A plastic cable outlet is screwed onto the flat top of a motor housing, and the joint has to keep out dust and hosed water. Design the seal.

Put x = 0 on the outlet's middle and y = 0 at its front face. The outlet's opening is T-shaped: 20.8 mm wide from y = 2 back to 12.3, then 31.2 wide to y = 23. The two corners that point into it have a radius of 3.8, to go round screws at x = ±14.2, y = 8.5; those at its front and rear ends have 1. A step 1.1 mm wide and 1.2 deep runs round the opening for the seal. Outside that step, plastic seats on metal. Inside the opening a metal rim stands at least 0.65 mm from the edge, except near its four corners, where it comes within 0.15. Some oil may get there. 50,000 motors a year, one in each.

Because the plastic seats on the metal, the step's depth alone decides how far the seal is squeezed. A height of 1.6 mm in 1.2 mm gives 0.4 mm, a quarter, however hard the screws are tightened.

The ring follows the edge of the opening and is 1.05 mm wide, 0.05 less than the step, so it drops in. Rubber keeps its volume and must have somewhere to go. Its section is 1.05 × 1.6 = 1.7 mm², and the room out to the rim is 1.75 × 1.2 = 2.1 mm², so it fills about 80%. Only beside the rim's corners is it tighter, and there it has to move along the groove.

Nitrile rubber stands oil. The ring is compression moulded and parted at half its height, which keeps the flash off both sealing faces.

The part in CadQuery (millimetres):

```python
"""Power gasket."""

from math import copysign, radians, tan
import cadquery as cq

GASKET_W = 1.05
GASKET_H = 1.6
OUTLET_WALL = 2
SCREW_BOSS_R = 3.8
POWER_L = 25
POWER_W = 35.2
POWER_FRONT_W = 22
POWER_CHAMFER_L = 7.3
POWER_SCREW_X = 14.2
POWER_SCREW_Y = 8.5


def rise(run, angle):
    return run * tan(radians(angle))


POWER_SCREWS = [(side * POWER_SCREW_X, POWER_SCREW_Y) for side in (-1, 1)]


def power_plan(inset):
    slant = rise(inset, 24)
    half = [(POWER_FRONT_W / 2 - slant, inset), (POWER_W / 2 - inset, POWER_CHAMFER_L + slant * 0.85), (POWER_W / 2 - inset, POWER_L - inset)]
    return (
        cq.Workplane("XY")
        .polyline([*half, *((-x, y) for x, y in half[::-1])])
        .close()
        .extrude(GASKET_H)
        .edges("|Z")
        .fillet(1)
    )


def power_bosses():
    return (
        cq.Workplane("XY")
        .pushPoints([(x + copysign(SCREW_BOSS_R, x), y - SCREW_BOSS_R) for x, y in POWER_SCREWS])
        .rect(4 * SCREW_BOSS_R, 4 * SCREW_BOSS_R)
        .extrude(GASKET_H)
        .edges("|Z")
        .fillet(SCREW_BOSS_R)
    )


mouth = power_plan(OUTLET_WALL).cut(power_bosses())

gasket = (
    cq.Workplane("XY")
    .add(mouth.faces("<Z").wires().vals())
    .toPending()
    .offset2D(GASKET_W, "arc")
    .extrude(GASKET_H, combine=False)
    .cut(mouth)
)

result = gasket
```
